This housing ends a robot's upper arm and joins it at right angles to the elbow's reducer, which turns the forearm with up to 650 N m while 430 N hang on it; 200 are needed a year. From the point where the two axes cross, the reducer's output face lies 74 mm down and is 112 mm across, its last 2 mm serving as a pilot, with twelve M6 threads on a 92 mm circle, two 6 mm pins on a 74 mm circle and a felt ring of 150.5 to 155.5 mm running round it, and the arm tube's flange lies 92 mm out, with a 100 mm pilot, ten M6 screws with 11 mm of thread beyond the flange and two 6 mm dowels, all on a 127 mm circle. Cables and an air tube come in along the arm and leave through the reducer's middle, and its screws must be tightened from the side away from the forearm. A plastic cap 156 mm across closes that side, 70 mm up from the same point; its four M4 screws stand on a 140 mm circle, 40° to either side of the arm's line at both ends, and reach 9 mm into the housing.

A hollow elbow with two machined faces is a casting's job: sand-cast A356, with a wall of 4 mm round the barrel. The barrel is 156 mm across, which covers the felt ring. It is open at the far end, so a driver reaches the reducer's screws; four M4 threads in the rim take a cap.

The floor on the reducer is 13 mm thick. After the pilot and the screw heads' seats, 9 mm remain under each head. Twelve screws at 9 kN hold 12 x 9000 x 0.15 x 0.046 = 745 N m by friction, more than the peak. A 40 mm hole passes the cables.

The arm's face has an end wall of 19 mm, so its 13 mm threads stay blind. The peak and the hanging load bend this joint with about 690 N m, or 4 x 690 / (10 x 0.127) = 2.2 kN on the most loaded screw. A 90 mm opening leads into the tube. The stub has 1.2° of draft.

The model, in FreeCAD:

```python
"""Elbow housing."""

from math import cos, radians, sin, tan
import FreeCAD as App
import Part
from FreeCAD import Vector

PILOT = 2  # depth of an output's pilot
FIT = 0.04
STUB_DRAFT = 1.2
CORE_R = 2
d, wall, low, top, rim = 156, 4, 76, 79, 70
cap_m, lug_in = 4, 8
stub, stub_d = 92, 139
pilot, way, stub_end, bolt_pcd, bolt_m, bolt_screw, bolt_grip = 100, 90, 19, 127, 6, 16, 5
out_d, out_pcd, out_n, out_m, out_grip, pin_d, pin_pcd = 112, 92, 12, 6, 9, 6, 74
end_wall = 13
BOLT_ANGLES, BOLT_PIN_ANGLE = (30, 60, 90, 120, 150), 75  # on each side of a stub's face; none lies where the barrel's wall is thin
WAY_D = 40  # the cables' way out of the upper arm's head
PITCH = {3: 0.5, 4: 0.7, 5: 0.8, 6: 1, 8: 1.25, 10: 1.5, 12: 1.75, 16: 2}
CLEAR = {3: 3.4, 4: 4.5, 5: 5.5, 6: 6.6, 8: 9, 10: 11, 12: 13.5}
SINK = {3: 6.2, 4: 8, 5: 10, 6: 11, 8: 14, 10: 18, 12: 20}
X, UP, DOWN = Vector(1, 0, 0), Vector(0, 0, 1), Vector(0, 0, -1)


def drill(body, points, direction, d, depth):
    return body.cut([Part.makeCylinder(d / 2, depth, p, direction) for p in points])


def tap(body, points, direction, m, depth):
    """A blind tapped hole with the drill's run-out below it."""
    body = drill(body, points, direction, m, depth)
    return drill(body, points, direction, round(m - PITCH[m], 1), depth + 2 * PITCH[m])


def counterbore(body, points, direction, m, sunk, depth):
    body = drill(body, points, direction, CLEAR[m], depth)
    return drill(body, points, direction, SINK[m], sunk)


def lugs():
    """Where the cap's four screws meet the rim."""
    r = d / 2 - lug_in
    return [Vector(r * cos(radians(a)), side * r * sin(radians(a)), rim) for a in (40, 140) for side in (1, -1)]


def on_stub(pcd, angle):
    """A point on the stub's face, its angle counted from the top."""
    return Vector(stub, -pcd / 2 * sin(radians(angle)), pcd / 2 * cos(radians(angle)))


def stub_bolts():
    """The screws that draw a link's flange onto a stub's face."""
    return [on_stub(bolt_pcd, side * a) for a in BOLT_ANGLES for side in (1, -1)]


def stub_pins():
    """The two dowels in a stub's face."""
    return [on_stub(bolt_pcd, BOLT_PIN_ANGLE + turn) for turn in (0, 180)]


def housing_skin(bottom, top, reach):
    """The outside of a housing between two heights, with its stub out to reach."""
    barrel = Part.makeCylinder(d / 2, top - bottom, Vector(0, 0, bottom))
    flare = tan(radians(STUB_DRAFT))
    cone = Part.makeCone(stub_d / 2 + flare * stub, stub_d / 2 + flare * (stub - reach), reach, Vector(0, 0, 0), X)
    return barrel.fuse(cone).removeSplitter()


def housing_room(top):
    """The cored hollow above the end wall, with the way through the stub's end wall."""
    floor = end_wall - low
    room = Part.makeCylinder(way / 2, stub + 25, Vector(0, 0, 0), X)
    room = room.fuse(Part.makeCylinder(stub_d / 2 - wall - 3, stub - stub_end, Vector(0, 0, 0), X))
    room = room.cut(Part.makeBox(stub + 1, d, floor + 2 + d, Vector(-1, -d / 2, -d)))
    barrel = Part.makeCylinder(d / 2 - wall, top - floor, Vector(0, 0, floor))
    barrel = barrel.makeFillet(CORE_R, [e for e in barrel.Edges if e.BoundBox.ZMax < floor + 1])
    room = room.fuse(barrel).removeSplitter()
    r, depth = lug_in - 2, 4 * cap_m
    for lug in lugs():
        foot = lug - Vector(0, 0, depth)
        room = room.cut(Part.makeCylinder(r, top, foot))
        room = room.cut(Part.makeCone(1, r, r + 2, foot - Vector(0, 0, r + 2)))
    return room


def output_points(pcd, count, z, start):
    angles = [radians(start + 360 * k / count) for k in range(count)]
    return [Vector(pcd / 2 * cos(a), -pcd / 2 * sin(a), z) for a in angles]


def output_holes(z):
    return output_points(out_pcd, out_n, z, 180 / out_n)


def output_pins(z):
    """Two dowels, between the screws."""
    return output_points(pin_pcd, 2, z, 360 / out_n)


def output_seat(body, z, thickness, way):
    """Pilot, cable way, dowel holes and screw holes of a link that is screwed to a reducer's output."""
    body = drill(body, [Vector(0, 0, z)], UP, out_d + FIT, PILOT)
    body = drill(body, [Vector(0, 0, z)], UP, way, thickness)
    body = drill(body, output_pins(z), UP, pin_d + 0.02, thickness)
    return counterbore(body, output_holes(z + thickness), DOWN, out_m, thickness - PILOT - out_grip, thickness)


skin, room = housing_skin(-low, rim, stub), housing_room(top + 1)
body = skin.cut(room)
body = output_seat(body, -low, end_wall, WAY_D)

body = drill(body, [Vector(stub, 0, 0)], -X, pilot + FIT, PILOT)
body = drill(body, stub_pins(), -X, pin_d + 0.02, pin_d + 1)
body = tap(body, stub_bolts(), -X, bolt_m, bolt_screw - bolt_grip + 2 * PITCH[bolt_m])
body = tap(body, [lug + Vector(0, 0, 1) for lug in lugs()], DOWN, cap_m, 2.5 * cap_m + 2)

result = body.removeSplitter()
Part.show(result)
```
